Output shaft and last wheel of a waterproof servo; 5,000 a year. Stall is 3.92 N m, with 157 N sideways on the horn. Heights in mm from the lower bearing's underside:

- Bearings 6×10×2.5: the lower at 0, its inner ring on a fixed spigot; the upper at 5.6, its outer ring fixed.
- Driver: 15 teeth, module 0.4, 20 degrees, shift +0.45, axis 11.6 away, teeth 0.7 to 3.9, ratio 2.8. Above it a wheel 15.8 across, 3.9 to 5.4.
- Room for this wheel: 18.3 across.
- Stop pin 2×5 at radius 6.5, reaching 5.0.
- Sensor shaft from below: 3 across, split, 2.1 over its flats, ending at 4.5.
- Seal: 1 mm cord in a 7.6 bore, 8.2 to 9.4.
- Horn: 25-tooth, 5.9 spline, M3 screw, from 10 to 14.

Water reaches everything above the seal.

One piece has to hold a fine spline, a blind rectangular socket and a wheel. Metal injection moulding forms the first two directly; the spline has a quarter degree of draft. The 42 wheel teeth are hobbed, and the bearing seats are finished after case-hardening. Nickel plating protects the wet end.

The lower bearing sits inside the wheel, which is 17.64 mm across and 3.5 mm thick. A web 0.8 mm thick is left above it; at stall its shear is about 67 MPa. A 6.8 mm collar is the upper bearing's shoulder and passes the neighbouring wheel.

The stop pin's hole has only 0.5 mm of wall to the bearing seat, so it is 2.03 mm, for bonding rather than pressing.

The socket is 2.05 mm wide, so the sensor's split end springs in without play. It ends 2.8 mm below the horn screw's hole, and water can't pass between them.

The model, in FreeCAD:

```python
"""Output gear."""

import FreeCAD as App
import Part
from FreeCAD import Vector
from math import acos, cos, pi, radians, sin, tan

EDGE, BLEND, LEAD_IN = 0.15, 0.2, 0.3
TAP_ROOM = 1.0                                      # drilled beyond each thread
PRESSURE_ANGLE, BACKLASH = 20, 0.015


class Gear:
    def __init__(self, module, teeth, shift, backlash=BACKLASH):
        self.module, self.teeth, self.shift, self.backlash = module, teeth, shift, backlash


WHEEL_4 = Gear(0.4, 42, 0.05)
WHEEL_4_Z, WHEEL_4_T = 30.5, 3.5
BEARING_D, BEARING_OD, BEARING_W = 6, 10, 2.5       # MR106
BEARING_GRIP = 0.006
RELIEF_D, RELIEF_H = 8.8, 0.2                       # keeps a shoulder off the other ring
COLLAR_D, COLLAR_TOP = 6.8, 36.1
SPLINE_TEETH, SPLINE_D, SPLINE_ROOT = 25, 5.9, 5.3  # 25T servo horn spline
TIP_LAND, ROOT_LAND, RUN_OUT = 0.1, 0.08, 0.6       # straight vee flanks; the grooves run out above the shaft ring
SPLINE_DRAFT = 0.25                                 # degrees: the spline is finer than any hob here, so it is moulded
SPLINE_Z, SHAFT_TOP, SPLINE_EDGE = 39.8, 44.5, 0.45
HORN_D, HORN_PITCH, HORN_THREAD, HORN_MOUTH = 3, 0.5, 5.5, 3.7      # M3 horn screw
SOCKET_L, SOCKET_W, SOCKET_R, SOCKET_TOP = 3.7, 2.05, 0.7, 35.2
PIN_R = 6.5
PIN_HOLE = 2.03                                     # the pin is bonded, so that it doesn't strain the bearing's seat beside it
UP = Vector(0, 0, 1)
DOWN = Vector(0, 0, -1)


def polar(r, angle, z=0):
    return Vector(r * cos(angle), r * sin(angle), z)


def tip_d(gear):
    return gear.module * (gear.teeth + 2 + 2 * gear.shift)


def root_d(gear):
    return gear.module * (gear.teeth - 2.5 + 2 * gear.shift)


def half_tooth(gear, r):
    """Half the angle that a tooth spans at radius r."""
    a, pitch_r = radians(PRESSURE_ANGLE), gear.module * gear.teeth / 2
    thick = gear.module * (pi / 2 + 2 * gear.shift * tan(a)) - gear.backlash
    b = acos(min(1, pitch_r * cos(a) / r))
    return thick / (2 * pitch_r) + (tan(a) - a) - (tan(b) - b)


def spline_edge(points):
    curve = Part.BSplineCurve()
    curve.interpolate(points)
    return curve.toShape()


def teeth(gear):
    """A gear's outline, with one tooth on +X; the tips reach just past the turned blank."""
    root, tip, step = root_d(gear) / 2, (tip_d(gear) + BACKLASH) / 2, 2 * pi / gear.teeth
    radii = [root + (tip - root) * k / 4 for k in range(5)]
    flank = [(r, half_tooth(gear, r)) for r in radii]
    edges = []
    for k in range(gear.teeth):
        rising = [polar(r, k * step - half) for r, half in flank]
        falling = [polar(r, k * step + half) for r, half in reversed(flank)]
        following = polar(root, (k + 1) * step - flank[0][1])
        edges += [
            spline_edge(rising),
            Part.Arc(rising[-1], polar(tip, k * step), falling[0]).toShape(),
            spline_edge(falling),
            Part.Arc(falling[-1], polar(root, (k + 0.5) * step), following).toShape(),
        ]
    return Part.Face(Part.Wire(edges))


def vee(z):
    """Corners of one groove of the horn spline."""
    root, tip = ROOT_LAND / SPLINE_ROOT, pi / SPLINE_TEETH - TIP_LAND / SPLINE_D
    return [polar(d / 2, off, z) for d, off in ((SPLINE_D, -tip), (SPLINE_ROOT, -root), (SPLINE_ROOT, root), (SPLINE_D, tip))]


def turned(profile):
    """A solid turned about the Z axis, from (radius, height) corners."""
    points = [Vector(x, 0, z) for x, z in profile]
    return Part.Face(Part.makePolygon(points + points[:1])).revolve(Vector(0, 0, 0), UP, 360)


def edges_at(part, z):
    return [e for e in part.Edges if all(abs(v.Z - z) < 0.001 for v in e.Vertexes)]


def circle_at(part, d, z):
    return [e for e in edges_at(part, z) if isinstance(e.Curve, Part.Circle) and abs(2 * e.Curve.Radius - d) < 0.001]


def toothed(gear, profile):
    height = max(z for _, z in profile)
    return turned(profile).common(teeth(gear).extrude(UP * height)).removeSplitter()


r, journal, shaft = tip_d(WHEEL_4) / 2, (BEARING_D + BEARING_GRIP) / 2, SPLINE_D / 2
collar, spline, top = COLLAR_TOP - WHEEL_4_Z, SPLINE_Z - WHEEL_4_Z, SHAFT_TOP - WHEEL_4_Z
tip = shaft - (top - SPLINE_EDGE - spline) * tan(radians(SPLINE_DRAFT))

# Wheel, collar, the upper bearing's journal with its lead-in, and the shaft
gear = toothed(WHEEL_4, [(0, 0), (r - LEAD_IN, 0), (r, LEAD_IN), (r, WHEEL_4_T - LEAD_IN), (r - LEAD_IN, WHEEL_4_T),
                         (COLLAR_D / 2, WHEEL_4_T), (COLLAR_D / 2, collar), (journal, collar), (journal, collar + BEARING_W),
                         (shaft, collar + BEARING_W + BLEND), (shaft, spline), (tip, top - SPLINE_EDGE), (tip - SPLINE_EDGE, top), (0, top)])
gear = gear.makeFillet(BLEND, circle_at(gear, COLLAR_D, WHEEL_4_T))

# 25T spline for the horn, with its run-out and M3 thread
corners = vee(spline)[::-1] + [Vector(SPLINE_D, 0, spline)]
lower = Part.makePolygon(corners + corners[:1])
upper = lower.makeOffset2D((top - spline) * tan(radians(SPLINE_DRAFT)), 2)
upper.translate(Vector(0, 0, top - spline))
groove = Part.makeLoft([lower, upper], True, True)
gear = gear.cut([groove.rotated(Vector(0, 0, 0), UP, 360 * k / SPLINE_TEETH) for k in range(SPLINE_TEETH)])
gear = gear.fuse(Part.makeCone(shaft, SPLINE_ROOT / 2 - ROOT_LAND, RUN_OUT, Vector(0, 0, spline))).removeSplitter()
end = Vector(0, 0, top)
gear = gear.cut(Part.makeCylinder(HORN_D / 2, HORN_THREAD, end, DOWN))
gear = gear.cut(Part.makeCone(HORN_MOUTH / 2, 0, HORN_MOUTH / 2, end, DOWN))
gear = gear.cut(Part.makeCylinder((HORN_D - HORN_PITCH) / 2, HORN_THREAD + TAP_ROOM, end, DOWN))

# Seat of the lower MR106 bearing, and the socket for the potentiometer's shaft
seat = (BEARING_OD - BEARING_GRIP) / 2
gear = gear.cut(turned([(0, 0), (seat + EDGE, 0), (seat, EDGE), (seat, BEARING_W), (RELIEF_D / 2, BEARING_W),
                        (RELIEF_D / 2, BEARING_W + RELIEF_H), (0, BEARING_W + RELIEF_H)]))
depth = SOCKET_TOP - WHEEL_4_Z
socket = Part.makeBox(SOCKET_L, SOCKET_W, depth, Vector(-SOCKET_L / 2, -SOCKET_W / 2, 0))
socket = socket.makeFillet(SOCKET_R, [e for e in socket.Edges if abs(e.CenterOfMass.z - depth / 2) < 0.001])
gear = gear.cut(socket).removeSplitter()
gear = gear.makeChamfer(LEAD_IN, [e for e in edges_at(gear, BEARING_W + RELIEF_H) if e.Length < SOCKET_L])
gear = gear.cut(Part.makeCylinder(PIN_HOLE / 2, WHEEL_4_T, Vector(PIN_R, 0, 0)))

result = gear.removeSplitter()
Part.show(result)
```
